A hollow steel arm carries a spray head and holds purge air at 3 mbar. This is one side wall. Dimensions start at its lower rear corner.

- Below lies the arm's floor. The roof's underside is 274 mm up at the rear and falls at 9° toward the front, where an upright flange closes the arm at 365 mm.
- A back plate meets the inner face between 8 and 12 mm from the rear.
- Floor and roof reach 10 mm beyond the wall's outer face.
- A power converter stands against the inner face on a 6 mm foot, with two M6 × 14 screws at 80 and 290 mm, both 110 mm up. It sheds up to 90 W through that foot.
- The arm carries 2.1 kN m downward and 1.7 kN m sideways.
- Solvent mist surrounds it. Build rate: 30 a year.

The wall has to be airtight, carry the head and cool the converter. A single S355 plate, laser-cut and welded along its edges, does all three. Floor and roof overhang by 10 mm, which gives an outside fillet weld along both long edges.

Strength is no problem. If this wall took the whole 2.1 kN m at its low front end, 216 mm high, the stress would be 2.1 × 10⁶ / (8 × 216² / 6) = 34 MPa.

The screws set the thickness. Past the 6 mm foot, 8 mm of each M6 × 14 is left, so an 8 mm wall uses all of it. The two holes are tapped after welding and go right through, so the screws need thread locker to hold the air.

There are no other openings. Steel spreads the converter's heat over the outside.

CAD program (build123d, mm):

```python
"""Arm far wall, lying on its outer face: x runs forward, y up. Its lower rear corner is at x = 355, y = -165."""

import math
from build123d import *

Z = Vector(0, 0, 1)
LIGHT = 10
SWING_LOW = -165
SWING_TOP = 110
ARM_FROM = 350
ARM_TO = 720
ARM_T = 8
ARM_SLOPE = 9
HATCH_AT = (540, -55)
CONVERTER_BOLTS = [(-105, 0), (105, 0)]


def tan(degrees):
    return math.tan(math.radians(degrees))


def shifted(points, by):
    return [(x + by[0], y + by[1]) for x, y in points]


def on(place, points, z=0):
    return [place * Pos(x, y, z) for x, y in points]


def outline(points, plane=Plane.XY):
    """A polygon; a third number rounds that corner."""
    with BuildSketch(plane) as shape:
        Polygon(*[p[:2] for p in points], align=None)
        for x, y, r in (p for p in points if len(p) == 3):
            fillet(shape.vertices().sort_by_distance((x, y, 0))[0], r)
    return shape.sketch


def inside(points, thick):
    """The line that runs one thickness to the left of an open polyline."""
    normals = [Z.cross(Vector(b) - Vector(a)).normalized() for a, b in zip(points, points[1:])]
    mitres = [(a + b) / (1 + a.dot(b)) for a, b in zip(normals[:1] + normals, normals + normals[-1:])]
    return [(x + m.X * thick, y + m.Y * thick) for (x, y), m in zip(points, mitres)]


def drill(points, d, plane=Plane.XY, depth=None):
    with Locations(*on(Location(plane), points)):
        Hole(d / 2, depth)


ROOF_LINE = [(ARM_TO, SWING_TOP + LIGHT - (ARM_TO - ARM_FROM) * tan(ARM_SLOPE)), (ARM_FROM, SWING_TOP + LIGHT), (0, SWING_TOP + LIGHT)]


def arm_wall():
    (x0, z0), (x1, z1), _ = inside(ROOF_LINE, LIGHT)
    top = [(x, z0 + (x - x0) * (z1 - z0) / (x1 - x0)) for x in (ARM_TO, ARM_FROM + 5)]
    return outline([(ARM_FROM + 5, SWING_LOW), (ARM_TO, SWING_LOW), *top])


with BuildPart() as wall:
    extrude(arm_wall(), ARM_T)
    drill(shifted(CONVERTER_BOLTS, HATCH_AT), 6)

result = wall.part
```
